Two of a camera drone's rotors turn anticlockwise, seen from above, and each has two of these blades, so 120,000 a year are needed. A blade swings freely on a screw 6 mm from the rotor's axis; the screw has a 2.95 mm shoulder, 4.65 mm long above the rotor's face, and a head 5.2 mm across and 1.3 mm high. The other blade's screw stands 12 mm away, and for storage both blades swing to lie side by side. Nothing may reach beyond 90 mm from the axis or higher than 7.5 mm above the rotor's face. Each blade lifts 0.75 N in the hover, at about 6,200 rpm, and 1.6 N at 9,000 rpm. Expect grass, dust and the odd knock.

Hover lift takes least power from a long blade, so the tip stands 82 mm from its pivot, 88 mm from the rotor's axis. The pitch falls from 22° near the hub to 13° at the tip, where the air meets the blade faster. The chord is widest, 19.1 mm or 18.3 mm seen from above, at 34 mm out.

I mould it in PA6-GF30. The narrow neck, 5.5 mm wide and 1.9 mm thick, is the critical section. There 1.6 N acting about 50 mm further out gives 80 N mm and roughly 45 MPa, and the spin's pull of about 60 N adds some 8 MPa. This nylon bears both.

Behind its round nose the section keeps at least 0.85 mm measured upright, a wall of about 0.75 mm square to the sloping faces, which the thicker middle feeds, so that the mould fills. It thins only in a short wedge, down to a 0.3 mm trailing edge.

The hub is 7.2 mm across, which leaves 4.8 mm to its neighbour. It is 5.8 mm high, and the screw's head sinks into a 1.3 mm well. Under the head it is 4.5 mm thick, so the tightened screw leaves it free to swing.

The part in build123d (millimetres):

```python
"""Anticlockwise blade, about its pivot: x points to the tip, the rotor's axis is at x = -6, and the hub's underside, at z = 0, lies on the rotor's face."""

import math
from functools import cache
from build123d import *

SIDES = (1, -1)
PIN_D = 3
HUB_D = 7.2
HUB_HEIGHT = 5.8
HUB_WELL = (5.5, 1.3)
BLADE_ROWS = [(2.4, 2.3, -2.3, 3.1, 20, 2.2), (6, 2.7, -2.8, 3.2, 22, 1.9), (13, 5.8, -5.4, 3.3, 21, 1.6), (23, 9, -8.2, 3.4, 19, 1.5), (34, 9.5, -8.8, 3.3, 17, 1.4),
              (48, 8.5, -7.7, 3.1, 15.5, 1.3), (62, 7, -6, 2.8, 14.5, 1.2), (73, 5.4, -4.6, 2.5, 14, 1.1), (78.5, 4.4, -3.7, 2.4, 13.5, 1), (82, 3.8, 0.8, 2.3, 13, 0.9)]
AEROFOIL = [(0.25, 0.6), (0.5, 0.9), (0.7, 1), (0.85, 0.9), (0.95, 0.58), (1, 0)]
TRAILING_EDGE, TAIL_WEDGE, BLADE_WALL = 0.3, 0.9, 0.85  # the section keeps the least wall that fills up to a short wedge, which ends in a thin land


def spot(u, v, w, along="z"):
    """A point of a sketch across an axis: (x, y) across z, (y, z) across x, (x, z) across y."""
    return Vector({"z": (u, v, w), "x": (w, u, v), "y": (u, w, v)}[along])


def outline(points, w, along="z"):
    """A closed wire with rounded corners."""
    at, corners = [spot(p[0], p[1], w, along) for p in points], []
    for k, p in enumerate(points):
        a, b = (at[k - 1] - at[k]).normalized(), (at[(k + 1) % len(at)] - at[k]).normalized()
        r, half = p[2] if len(p) > 2 else 0, math.radians(a.get_angle(b)) / 2
        corners.append([at[k] + a * (r / math.tan(half)), at[k] + (a + b).normalized() * (r / math.sin(half) - r), at[k] + b * (r / math.tan(half))] if r else [at[k]])
    edges = []
    for corner, following in zip(corners, corners[1:] + corners[:1]):
        if len(corner) > 1:
            edges.append(Edge.make_three_point_arc(*corner))
        edges.append(Edge.make_line(corner[-1], following[0]))
    return Wire(edges)


def rounded(points, mode=Mode.ADD):
    """In a sketch: a polygon whose corners (u, v, radius) are rounded."""
    face = Face(outline(points, 0))
    add(face if face.normal_at().Z > 0 else -face, mode=mode)


def between(rows, x):
    """The row at x, on curves that pass through the rows and never overshoot them."""
    rates = [[(v - u) / (b[0] - a[0]) for u, v in zip(a, b)] for a, b in zip(rows, rows[1:])]
    slopes = [rates[0], *([2 * p * q / (p + q) if p * q > 0 else 0 for p, q in zip(a, b)] for a, b in zip(rates, rates[1:])), rates[-1]]
    k = min(max(sum(r[0] <= x for r in rows) - 1, 0), len(rows) - 2)
    h = rows[k + 1][0] - rows[k][0]
    t = (x - rows[k][0]) / h
    return [(1 + 2 * t) * (1 - t) ** 2 * a + t * (1 - t) ** 2 * h * p + t * t * (3 - 2 * t) * b + t * t * (t - 1) * h * q for a, b, p, q in zip(rows[k], rows[k + 1], slopes[k], slopes[k + 1])]


def evenly(rows, count):
    """Rows at even steps, for a loft without bulges."""
    return [between(rows, rows[0][0] + (rows[-1][0] - rows[0][0]) * k / (count - 1)) for k in range(count)]


def blade_sections():
    """For each station the points of the upper and the lower face, from the trailing to the leading edge."""
    for x, lead, trail, z, pitch, thick in [*evenly(BLADE_ROWS[:-1], 17), between(BLADE_ROWS, BLADE_ROWS[-1][0] - 1.5), BLADE_ROWS[-1]]:
        chord, slope, faces = lead - trail, math.tan(math.radians(pitch)), []
        section = [(0, TRAILING_EDGE), (min(TAIL_WEDGE / chord, 0.17), BLADE_WALL), *((t, max(thick * fill, BLADE_WALL if t < 0.7 else 0)) for t, fill in AEROFOIL)]
        for way in SIDES:
            faces.append([Vector(x, trail + t * chord, z + (trail + t * chord) * slope + 0.04 * chord * (4 * t * (1 - t) - 0.6) + way * across / 2) for t, across in section])
        yield faces


def aerofoil(upper, lower):
    """Both faces leave the thin trailing edge and meet in a round nose."""
    faces = [Edge.make_spline(face, [face[1] - face[0], Vector(0, 0, -way)]) for face, way in zip((upper, lower), SIDES)]
    return Wire([*faces, Edge.make_line(lower[0], upper[0])])


@cache
def make_anticlockwise_blade():
    sections = [aerofoil(*faces) for faces in blade_sections()]
    with BuildPart() as blade:
        add(Solid.make_loft(sections))
        with BuildSketch(Plane.XZ):
            rounded([(0, 0), (HUB_D / 2 - 0.05, 0, 0.3), (HUB_D / 2, HUB_HEIGHT / 2), (HUB_D / 2 - 0.05, HUB_HEIGHT, 0.4), (0, HUB_HEIGHT)])
        revolve(axis=Axis.Z)
        with Locations((0, 0, HUB_HEIGHT)):
            CounterBoreHole((PIN_D + 0.1) / 2, HUB_WELL[0] / 2, HUB_WELL[1], HUB_HEIGHT + 1)
    return blade.part


result = make_anticlockwise_blade()
```
